Between a spindle's body and the hood of its electrical connector goes a piece that carries the hood and lets six leads through. From the body's rear face, on its centre line, the body has four M4 threads on 40.5x39.5 mm centred at 25 mm, and two 2 mm pins at 8 mm, 12 mm either side, that stand 2.5 mm proud. A gasket 0.8 mm thick when squeezed lies on the body, and another under the hood. The hood's sole covers 26 mm across, apart from an ear on one side, and 13.5 to 46.5 mm along, with M3 threads at 17 and 43 mm, 9.5 mm either side, that can only be reached from below. The leads rise in a loose turn of 15 mm mean diameter centred at 30.5 mm.

It is flat and needs only an outline and holes, so it is laser cut from 5052 sheet, 4 mm thick, then drilled, countersunk and chamfered round the window.

The plate is 50 x 48 mm, which puts the four M4 screws outside the hood, where a key can reach them. The hood is screwed on first, from below. The hood's four screw holes are countersunk to 6.8 mm on the underside, because only a 0.8 mm gasket separates the plate from the body.

A window of 22 x 19 mm with 7 mm corners lets the turn of leads rise into the hood. The corners are round only in plan: the laser leaves the window's upper and lower rims square, and at front and rear they lie only 2 mm from the middle of the turn's bundle, so the leads could rest on them and chafe. Both rims are therefore chamfered by 0.3 mm all round before the plate is painted.

Two blind holes, 2.3 mm wide and 2.2 mm deep, fit over the pins. The pins reach 1.5 mm into them, and 1.7 mm once the gasket is squeezed, so the plate is located before the screws go in and cannot slide onto the leads. Being blind, the holes open no path through the plate.

The part in CadQuery (millimetres):

```python
"""Connector base.

The origin is the middle of the underside, 25 mm (BASE_Y) from the body's rear face;
y runs away from that face and z up toward the hood.
"""

import cadquery as cq

CLEAR = {3: 3.4, 4: 4.5, 5: 5.5}  # ISO 273 clearance holes
BASE_Y, BASE_W, BASE_L, BASE_T, BASE_R, BASE_PITCH = 25, 50, 48, 4, 3, (40.5, 39.5)
WINDOW_Y, WINDOW_W, WINDOW_L, WINDOW_R = 30.5, 22, 19, 7
WINDOW_EDGE = 0.3  # chamfer on both rims, so that the leads don't chafe
HOOD_Y = 13.5
HOOD_SCREWS = [(x, y) for x in (-9.5, 9.5) for y in (3.5, 29.5)]
HOOD_SINK = 6.8
PINS = [(-12, 8), (12, 8)]
PIN_HOLE, PIN_HOLE_DEPTH, BASE_PINS = 2.3, 2.2, [(x, y - BASE_Y) for x, y in PINS]
UP = (True, True, False)

window = (
    cq.Workplane("XY", origin=(0, WINDOW_Y - BASE_Y, 0))
    .box(WINDOW_W, WINDOW_L, BASE_T, centered=UP)
    .edges("|Z")
    .fillet(WINDOW_R)
)

base = (
    cq.Workplane("XY")
    .box(BASE_W, BASE_L, BASE_T, centered=UP)
    .edges("|Z")
    .fillet(BASE_R)
    .cut(window)
    .faces("|Z")
    .edges(  # the window's rims; the plate's outline lies outside this box
        cq.selectors.BoxSelector(
            (-WINDOW_W, -WINDOW_L, -1), (WINDOW_W, WINDOW_L, BASE_T + 1)
        )
    )
    .chamfer(WINDOW_EDGE)
)

# The underside workplane has its y axis reversed
base = (
    base.faces("<Z")
    .workplane(origin=(0, 0, 0))
    .rarray(*BASE_PITCH, 2, 2)
    .hole(CLEAR[4])
    .pushPoints([(x, -(y + HOOD_Y - BASE_Y)) for x, y in HOOD_SCREWS])
    .cskHole(CLEAR[3], HOOD_SINK, 90)
    .pushPoints([(x, -y) for x, y in BASE_PINS])
    .hole(PIN_HOLE, PIN_HOLE_DEPTH)
)

result = base
```
